Make a thread for a levelling foot in a thin sheet lug. The lug is 1.5 mm mild steel, folded out of an end plate, with a 13.2 mm hole and a 10.5 mm slot running from it to the lug's outer edge.

Datum: the lug's top face. An M10 x 1 stud comes up through the hole. Its end stands 8 mm above the datum at mid setting, and between 3 and 13 mm above it over the full range. At least five turns must hold at every setting.

Underneath, a lock disc jams against the lug; it has a recess 14 mm across and 2 mm deep around the stud. The lug's bend begins 15 mm from the stud's axis.

The foot must lift the frame as well as carry it, with up to 200 N, and the thread may not turn with the stud. Wet surroundings. Ten a year.

At the highest setting only 3 mm of stud stand above the lug, less its chamfer: two turns or so in an ordinary nut. The thread therefore has to continue down through the sheet. I add a sleeve, 13 mm across and 3.2 mm long, below a hexagon of 16 mm across flats. It brings the hold to 6.2 mm, or about five full turns after the chamfers.

The sleeve also centres the part in the 13.2 mm hole. It comes out 1.7 mm under the lug, inside the lock disc's 2 mm recess, so the disc still bears on the lug.

The nut is tack-welded to the lug, so it neither turns nor lifts off. That asks for weldable S235; it is sawn from hexagon bar, turned and tapped, and zinc-plated after welding. The hexagon is 8.4 mm high and stays clear of the bend.

The part in build123d (millimetres):

```python
"""Foot nut. A hexagon nut with a sleeve under it, tapped M10 x 1 right through. Welded to the lug, it is the thread of a rail-side foot."""

from build123d import *

NUT = {3: (5.5, 2.4), 4: (7, 3.2), 6: (10, 5.2), 10: (16, 8.4)}  # ISO 4032: across flats, height
STUD_D = 10
NUT_SLEEVE_D = 13
NUT_SLEEVE_L = 3.2
LEAD_IN = 0.3


def section(*points, plane=Plane.XZ):
    """A closed outline of straight lines; on XZ it is half of a turned piece, as radius and height."""
    with BuildSketch(plane) as outline:
        with BuildLine():
            Polyline(*points, close=True)
        make_face()
    return outline.sketch


across, height = NUT[STUD_D]
r, sleeve, flat = STUD_D / 2, NUT_SLEEVE_D / 2, across / 2
with BuildPart() as body:
    revolve(section((r + LEAD_IN, -NUT_SLEEVE_L), (sleeve - LEAD_IN, -NUT_SLEEVE_L), (sleeve, LEAD_IN - NUT_SLEEVE_L), (sleeve, 0),
                    (flat + 1.5, 0), (flat + 1.5, height - 1), (flat - 0.2, height), (r + LEAD_IN, height), (r, height - LEAD_IN),
                    (r, LEAD_IN - NUT_SLEEVE_L)), Axis.Z)
    with BuildSketch():
        RegularPolygon(flat, 6, major_radius=False)
    extrude(amount=height, both=True, mode=Mode.INTERSECT)

result = body.part
```
